The driver of a hinged mine vehicle rests his feet over the steering hinge, on a plate that turns with his seat. From the hinge pin's axis, the deck that carries the plate has M10 threads 85 mm to each side and 20 mm behind, and 170 mm to each side and 120 mm behind. The front half swings ±30° beneath, 25 mm lower, and whatever stands higher on it begins 500 mm ahead of the pin; a cabinet begins 160 mm behind. The pin's keeper and grease nipple, within 50 mm to each side, 35 mm ahead and 70 mm behind, stay in reach. A joystick valve sits 310 mm to the right and 60 mm behind, on M10 screws 130 mm apart, with hoses below. A toe guard, folded from 5 mm sheet and 120 mm high, is welded on top along the front and slanting edges: it keeps his feet out of the gap ahead, which narrows to about 40 mm at full lock. A 120 kg man may stand at the front edge; 40 a year.

The swinging front half sets the outline. Seen from the pin, no corner may reach 500 mm, so the nose is 420 mm wide and 410 mm ahead, which is 461 mm to the corner. The sides then slant back to 860 mm of width for the feet. The front edge lies 10 mm outside the toe guard, which leaves room for its weld.

Laser-cut S355 of 10 mm is enough. A man on the front edge stands about 300 mm ahead of the deck: 1.2 kN × 0.3 m bends even a 220 mm wide strip with only about 100 MPa. The same 10 mm hold the valve's M10 threads.

A window of 120 × 115 mm leaves keeper and nipple in reach, and an 80 mm hole passes the valve's hoses. Corners are rounded to 20 mm for shins and boots.

The model, in CadQuery:

```python
"""Foot plate. The hinge pin's axis stands at x = 0, y = 1000; y runs to the rear, x to the driver's left, and the underside lies on z = 0."""

import math
import cadquery as cq

CLEARANCE = {8: 9, 10: 11, 12: 13.5, 16: 17.5, 20: 22}  # ISO 273, medium
HINGE_Y = 1000
REAR_START = 1150
FOOT_PLATE_T = 10
FOOT_PLATE_NOSE = [(-420, 900), (-200, 600), (200, 600), (420, 900)]  # outer face of the toe guard; the plate reaches 10 further
FOOT_PLATE_BOLTS = [(side * x, y) for side in (-1, 1) for x, y in ((85, 1020), (170, 1120))]
DRIVING_VALVE_AT, DRIVING_VALVE_FEET = (-310, 1060), [(0, -65), (0, 65)]


def under(at, feet):
    """The feet of a unit, seen from the plate that it stands on."""
    return [(at[0] + u, at[1] + v) for u, v in feet]


def panel(u0, u1, v0, v1, radius):
    return (
        cq.Workplane("XY")
        .center((u0 + u1) / 2, (v0 + v1) / 2)
        .rect(u1 - u0, v1 - v0)
        .extrude(FOOT_PLATE_T)
        .edges("|Z")
        .fillet(radius)
    )


def make_foot_plate():
    # Covers the steering hinge, and turns with the seat
    half = FOOT_PLATE_NOSE[-1][0] + 10
    nose = [(x + math.copysign(10, x), y - 10) for x, y in FOOT_PLATE_NOSE]
    return (
        cq.Workplane("XY")
        .polyline(nose + [(half, REAR_START), (-half, REAR_START)])
        .close()
        .extrude(FOOT_PLATE_T)
        .edges("|Z")
        .fillet(20)
        .cut(panel(-60, 60, HINGE_Y - 40, HINGE_Y + 75, 12))  # for the hinge pin, its keeper and its nipple
        .faces(">Z")
        .workplane(origin=(0, 0, FOOT_PLATE_T))
        .pushPoints(FOOT_PLATE_BOLTS)
        .hole(CLEARANCE[10])
        .pushPoints(under(DRIVING_VALVE_AT, DRIVING_VALVE_FEET))
        .hole(10)
        .pushPoints([DRIVING_VALVE_AT])
        .hole(80)
    )


result = make_foot_plate()
```
